Between the robot's lifting deck and its black side panel there is a gap that shows the frame. Close it with a white trim piece on each side, 120 a year.

Y runs from mid-length, z from the floor, x outward. The panel's face is at x 246.5 and reaches up to z 179. The deck's side flange occupies x 248 to 250, has its lower edge at z 185 and its ends at y ±315, with lower corners of 60 radius; it rises 80 and can drop 2 below its rest. White end covers start at y ±319 and have their lower edge at z 200. Open scanner slots begin at y ±355, with their floor at z 126. Slits in the wall behind, y 306 to 319 and z 130 to 201, must be hidden. Nothing may stand out past the deck's face. It carries no load but gets wiped daily.

It is flat trim with a shaped upper edge, so I laser cut it from aluminium sheet and powder coat it white. The sheet is 2 thick, to leave room for the glue: a layer of elastic glue is about 1 thick, and with 3 mm sheet it would bring the band's face to x 250.5, 0.5 past the deck's. With the glue the band ends at x 249.5, just inside the deck's face, and at 2 it is still stiff enough for its ends to stand free above the panel: 20 N on the tip of an end bends it by less than 1.

The band lies in the path of the deck's flange, so its upper edge follows the flange at a gap of 3: z 182 along the middle, and a 63 radius round the 60 corners. At the deck's lowest point 1 remains.

It starts at z 126, level with the slots' floor, and overlaps the panel by 53, enough for elastic glue and no visible screws. The ends run to y ±354.5 under the covers. A horn rises to z 221 between deck and cover, which hides the slits; I stop it there because the tip has narrowed to 5. It is symmetrical, so it fits either side.

CAD program (build123d, mm):

```python
"""Side band. x counts from the band's back, not from the robot's middle; y and z are the robot's."""

from build123d import *

COVER_Y = 319
COVER_Z = 200
DECK_HALF = 315
DECK_SIDE_Z, DECK_SIDE_R = 185, 60
SLOT_Z, SLOT_END = 126, 355
BAND_T = 2  # with 1 of glue behind it, the face stays 0.5 inside the deck's
GAP = 3

horn = DECK_SIDE_Z + DECK_SIDE_R - 24
with BuildPart() as band:
    with BuildSketch(Plane.YZ):
        with Locations((0, SLOT_Z)):
            Rectangle(2 * SLOT_END - 1, COVER_Z - 0.5 - SLOT_Z, align=(Align.CENTER, Align.MIN))
            Rectangle(2 * COVER_Y - 1, horn - SLOT_Z, align=(Align.CENTER, Align.MIN))
        with Locations((0, DECK_SIDE_Z - GAP)):
            RectangleRounded(2 * (DECK_HALF + GAP), 300, DECK_SIDE_R + GAP, align=(Align.CENTER, Align.MIN), mode=Mode.SUBTRACT)
    extrude(amount=BAND_T)

result = band.part
```
